Along a robot's swinging lower arm runs a cable harness in a 24 mm sleeve, partly sunk in a slot 34 mm wide in the casting. Design the piece that holds the harness in the slot, clear of the slot's edges. It fixes to two bosses with M5 threads, 25 mm either side of the slot's centreline. Taking the boss faces as datum, the harness axis lies 17.5 mm below them, and the inside of the arm is open beneath. A slit rubber liner goes round the sleeve: 2 mm thick at the sides and below, and 7 mm above, where it meets a flat bar that closes the top under the same screws. The loops beyond pull with up to 50 N in any direction. There is oil mist and grinding dust. Each robot has three, so 1,500 a year.

A U-shaped strap hung from two ears does this in one piece. I laser cut it from 1.5 mm DC01 sheet, bend it four times and zinc plate it against rust.

The sleeve and liner make 24 + 2 × 2 = 28 mm, which is the width inside. Outside it is 31 mm, so it clears the slot by 1.5 mm a side. The U is 33 mm deep inside, measured from the ears' upper face, which puts the harness axis 17.5 mm under the bosses. The two lower corners are bent to 13 mm inside, so they follow the liner's round underside.

The strap is 14 mm wide, with 5.5 mm holes at 50 mm pitch. If 50 N pulls the harness inward, each ear takes 25 N on a lever of 10.3 mm. At the hole, where 8.5 mm of width is left, that is 256 Nmm / 3.19 mm³ = 80 MPa, below this steel's yield.

The part in CadQuery (millimetres):

```python
"""Cradle."""

import cadquery as cq

CLEARANCE = {3: 3.4, 4: 4.5, 5: 5.5, 6: 6.6, 8: 9, 10: 11, 12: 13.5}
HARNESS_D = 24
CLAMP_W = 14
CLAMP_T = 1.5
LINER_T = 2
CRADLE = {"cable": HARNESS_D, "pitch": 50, "high": 33}  # the cable that it grips in a rubber liner, its screws' pitch, its height inside


def strap_sizes(cable, pitch):
    """Half the width inside, the radius of the crown, and half the length."""
    leg = cable / 2 + LINER_T
    return leg, leg - 1, (pitch + CLAMP_W) / 2


def bent_strap(cable, pitch, high):
    t, (leg, crown, end) = CLAMP_T, strap_sizes(cable, pitch)
    half = (
        cq.Workplane("XZ")
        .moveTo(0, high)
        .lineTo(leg - crown, high)
        .tangentArcPoint((leg, high - crown), relative=False)
        .lineTo(leg, 2 * t)
        .tangentArcPoint((leg + 2 * t, 0), relative=False)
        .lineTo(end, 0)
        .lineTo(end, t)
        .lineTo(leg + 2 * t, t)
        .tangentArcPoint((leg + t, 2 * t), relative=False)
        .lineTo(leg + t, high - crown)
        .tangentArcPoint((leg - crown, high + t), relative=False)
        .lineTo(0, high + t)
        .close()
        .extrude(CLAMP_W / 2, both=True)
    )
    holes = (
        cq.Workplane("XY")
        .pushPoints([(pitch / 2, 0), (-pitch / 2, 0)])
        .circle(CLEARANCE[5] / 2)
        .extrude(t)
    )
    return half.mirror("YZ", union=True).cut(holes)


def make_cradle():
    """Hangs in a slot of the lower arm, and holds the harness clear of its edges.

    Drawn upside down: +Z points into the arm, z = 0 is the ears' upper face, and the boss faces lie at z = 1.5.
    """
    return bent_strap(**CRADLE)


result = make_cradle()
```
